- Carries the rubber tread of a small castor roller under a household robot.
- Turns on a fixed stainless pin, 4 mm in diameter; the pin's axis and the roller's mid-plane are the datum.
- Tread: natural rubber, 30 mm outside and 15 mm wide, cured onto this part at about 150 °C.
- The castor's cheeks stand 16.3 mm apart at the pin and do not turn.
- Load: up to 70 N when the robot rocks back onto two castors; about 190 rpm in normal driving.
- Dust, hair and wet-mopped floors; nobody will oil it.
- 100,000 a year.

The core must run dry on steel and survive the curing of its tread. Unfilled PA6 does both: it melts near 220 °C, and it has no glass to scour the pin. At 100,000 a year it is moulded.

The bore is 4.2 mm, for 0.2 mm of play, and 15 mm long. At 70 N its pressure is 70 / (4 × 15) = 1.2 MPa. The hub's ends stand 0.3 mm proud of the rim on each side, so only they can rub on the cheeks. That makes 15.6 mm in a gap of 16.3.

A 24 mm rim leaves 3 mm of rubber. Rim and hub are about 2 mm thick and a 2.4 mm web joins them, so the part cools evenly. The rim falls away by 1° to each side from a crown in the middle. The mould parts there, and the tread covers both the line and the gate.

The part in build123d (millimetres):

```python
"""Roller core."""

import math
from build123d import *

DRAFT = 1
ROLLER_W = 15
ROLLER_CORE_R = 12
ROLLER_PIN_D = 4


def slope(degrees):
    return math.tan(math.radians(degrees))


def outline(points):
    """A face through (x, y) or (x, y, corner radius)."""
    corners = []
    for a, b, c in zip([points[-1], *points], points, [*points[1:], points[0]]):
        here = Vector(b[:2])
        if len(b) < 3 or b[2] <= 0:
            corners.append([here])
            continue
        u, v = (Vector(a[:2]) - here).normalized(), (Vector(c[:2]) - here).normalized()
        half = math.radians(u.get_angle(v)) / 2
        reach = b[2] / math.tan(half)
        corners.append([here + u * reach, here + (u + v).normalized() * (b[2] / math.sin(half) - b[2]), here + v * reach])
    edges = []
    for this, following in zip(corners, [*corners[1:], corners[0]]):
        edges += [Edge.make_three_point_arc(*this)] if len(this) == 3 else []
        edges += [Edge.make_line(this[-1], following[0])] if (this[-1] - following[0]).length > 1e-6 else []
    return Face(Wire(edges))


def profile(points):
    return Plane.XZ * outline(points)


def rim_section(r, width):
    """The crowned face that a tyre is moulded on."""
    edge = r - width / 2 * slope(DRAFT)
    return [(edge, -width / 2), (r, 0), (edge, width / 2)]


r, half, bore = ROLLER_CORE_R, ROLLER_W / 2, ROLLER_PIN_D / 2 + 0.1
side = [(r - 1.8, half), (r - 2, 1.2, 0.8), (4.3, 1.2, 0.8), (4.1, half + 0.3), (bore + 0.3, half + 0.3), (bore, half)]
with BuildPart() as core:
    revolve(profile(rim_section(r, ROLLER_W) + side + [(p[0], -p[1], *p[2:]) for p in side[::-1]]), Axis.Z)

result = core.part
```
